- Small shelf for the socket of a stirrer's supply lead, at the top of a hand-lifted probe holder.
- It bridges two upright plates: one at x 166–174, the other at x 192–197. They are screwed together elsewhere, after this part is in.
- Both have a slot centred on y 120, 14.25 long, starting near z 395. The first is 5.75 high, the second 5.25.
- Socket: M6 neck, 9.6 mm flange on top, nut 10 across flats below, at x 186, y 120.
- The plug is pushed in and pulled out by hand from above; allow 20 N.
- Dry, but near splashes. 50 a year.

The two uprights are clamped together anyway, so they can trap this part without a screw. It is a 5 mm acrylic plate, cut by laser, and 5 mm suits both slot heights.

The body fills the 18 mm between the uprights and is 28 mm wide. A 14 mm tab at each end passes through its upright and ends flush with the outer face: 8 mm long on one side, 5 mm on the other. The shoulders beside the tabs are wider than the slots, so the plate cannot shift along x once the uprights are closed.

The socket's hole is 6.25 mm, for the M6 neck. With 20 N at x 186 the bending moment is 20 x 12 x 6 / 18 = 80 N·mm. Across the hole, 21.75 mm of width remains, and the stress is about 0.9 MPa. That is low for acrylic, so nothing thicker is needed.

The part in FreeCAD (millimetres):

```python
"""Socket plate. x and y are the brief's; z = 0 is the plate's underside, which sits at the brief's z 395."""

import FreeCAD as App
import Part
from FreeCAD import Vector

SHEET, THIN, PLAY = 8, 5, 0.25  # sheets are gauged before they are cut, and taken within 0.2 of their size
VESSEL_Y = 120
SPINE_X = 166
STIRRER_X = 187
N20_T = 10
CLAMP_X = STIRRER_X + N20_T / 2
SOCKET_X = 186
SOCKET_TAB = 14
RCA_THREAD = 6


def rect(x0, x1, y0, y1):
    return Part.makeBox(x1 - x0, y1 - y0, THIN, Vector(x0, y0, 0))


plate = rect(SPINE_X + SHEET, CLAMP_X, VESSEL_Y - SOCKET_TAB, VESSEL_Y + SOCKET_TAB)
tabs = rect(SPINE_X, CLAMP_X + THIN, VESSEL_Y - SOCKET_TAB / 2, VESSEL_Y + SOCKET_TAB / 2)
hole = Part.makeCylinder((RCA_THREAD + PLAY) / 2, THIN + 2, Vector(SOCKET_X, VESSEL_Y, -1))

result = plate.fuse(tabs).cut(hole).removeSplitter()
Part.show(result)
```
